This is the face of a 1,000 mm wide snow plough blade, which should roll the snow forward and not let it climb over. Behind it stand six upright ribs, 6 mm thick, welded on at 140, 408 and 469 mm either side of the middle. They alone hold it to the blade's frame, and they end 3 mm below its top edge. At its foot a wear strip, 80 mm high, bolts to the front. The strip's foot leans forward by 17°, and its eight M8 bolts lie in a row 62 mm from its lower edge at 139 mm pitch, centred. The whole blade takes 1,500 N rearward at the ground edge, in wet, salty snow down to -25 °C. Yearly need: 200.

A rolled curve would turn the snow best, but two shallow bends come close and need only a press brake. The sheet is 4 mm S235, laser-cut, with three flats of 110, 107 and 72 mm along the section. The top and bottom flats each lean forward by 17°, so the bottom one matches the wear strip and the top one throws the snow ahead. The board stands about 280 mm high.

The load at the strip's foot acts about 105 mm below the lower bend. Spread over the width it gives 1,500 × 105 / (1,000 × 4² / 6) = 59 MPa there. The ribs carry the whole load on to the frame, hard knocks included, so none can be left out. Between the middle two, 280 mm apart, the bottom flat taken alone bends at 1.5 × 280² / 8 / (72 × 4² / 6) = 77 MPa. Even added together, the two make 136 MPa, and S235 yields at 235.

Eight 9 mm holes sit 48 mm below the lower bend. The top corners are rounded to 40 mm, so that they don't catch people or walls. A radius of 50 mm is too much for the outer ribs: at their outer faces, 28 mm from the board's ends, such a rounding lies 50 - √(50² - 22²) = 5.1 mm below the top edge, so the ribs' tips stand 2.1 mm proud of it and can catch. At 40 mm the rounding lies 40 - √(40² - 12²) = 1.8 mm below the top edge there, and covers the tips.

The part in OpenSCAD (millimetres):

```openscad
/* Mouldboard. x runs along the blade from its middle, y forward, z up; the origin is on the push frame's pivot axis, 312 behind the back of the middle flat and 92 above the lower bend. */

$fn = 96;
eps = 0.01;

BLADE_W = 1000;
BLADE_T = 4;
BLADE_BACK = 312;
BLADE_KINKS = [15, -92];
BLADE_KINK = 17;
BLADE_TOP = 110;
BLADE_LOW = 72;
BLADE_CORNER = 40;
BLADE_BEND = BLADE_T;  // radius inside each bend
EDGE_DOWN = 48;
EDGE_BOLTS = 8;
EDGE_PITCH = 139;
CLEAR_8 = 9;  // ISO 273 clearance hole

BEND_STEPS = 8;

// Points in the section are [y, z].
BLADE_LINE = [
    [BLADE_BACK + BLADE_TOP * sin(BLADE_KINK), BLADE_KINKS[0] + BLADE_TOP * cos(BLADE_KINK)],
    [BLADE_BACK, BLADE_KINKS[0]],
    [BLADE_BACK, BLADE_KINKS[1]],
    [BLADE_BACK + BLADE_LOW * sin(BLADE_KINK), BLADE_KINKS[1] - BLADE_LOW * cos(BLADE_KINK)]
];
EDGE_LINE = [0, BLADE_BACK + EDGE_DOWN * sin(BLADE_KINK), BLADE_KINKS[1] - EDGE_DOWN * cos(BLADE_KINK)];
EDGE_XS = [for (k = [0 : EDGE_BOLTS - 1]) (k - (EDGE_BOLTS - 1) / 2) * EDGE_PITCH];

function arc(centre, r, from, to) =
    [for (i = [0 : BEND_STEPS])
        let (a = from + (to - from) * i / BEND_STEPS)
        centre + r * [cos(a), sin(a)]];

// The line that runs gap in front of the blade's back, with its bends rounded.
function beside(gap) =
    let (
        outer = BLADE_BEND + BLADE_T,
        shift = outer * tan(BLADE_KINK / 2)
    )
    concat(
        [BLADE_LINE[0] + gap * [cos(BLADE_KINK), -sin(BLADE_KINK)]],
        arc(BLADE_LINE[1] + [outer, -shift], outer - gap, 180 - BLADE_KINK, 180),
        arc(BLADE_LINE[2] + [outer, shift], outer - gap, 180, 180 + BLADE_KINK),
        [BLADE_LINE[3] + gap * [cos(BLADE_KINK), sin(BLADE_KINK)]]
    );

// Section of the folded sheet.
module folded() {
    face = beside(0);
    back = beside(BLADE_T);
    polygon(concat(face, [for (i = [len(back) - 1 : -1 : 0]) back[i]]));
}

// What rounding takes off the top corner at +x; y runs down the upper flat.
module corner_waste() {
    translate([BLADE_W / 2 - BLADE_CORNER, 0, -eps])
        linear_extrude(BLADE_T + 2 * eps)
            difference() {
                translate([0, -eps])
                    square(BLADE_CORNER + eps);
                translate([0, BLADE_CORNER])
                    circle(BLADE_CORNER);
            }
}

difference() {
    rotate([90, 0, 90])
        linear_extrude(BLADE_W, center = true)
            folded();

    translate([0, BLADE_LINE[0][0], BLADE_LINE[0][1]])
        rotate([-90 - BLADE_KINK, 0, 0])
            for (side = [0, 1])
                mirror([side, 0, 0])
                    corner_waste();

    translate(EDGE_LINE)
        rotate([BLADE_KINK - 90, 0, 0])
            for (x = EDGE_XS)
                translate([x, 0, -eps])
                    cylinder(d = CLEAR_8, h = BLADE_T + 2 * eps);
}
```
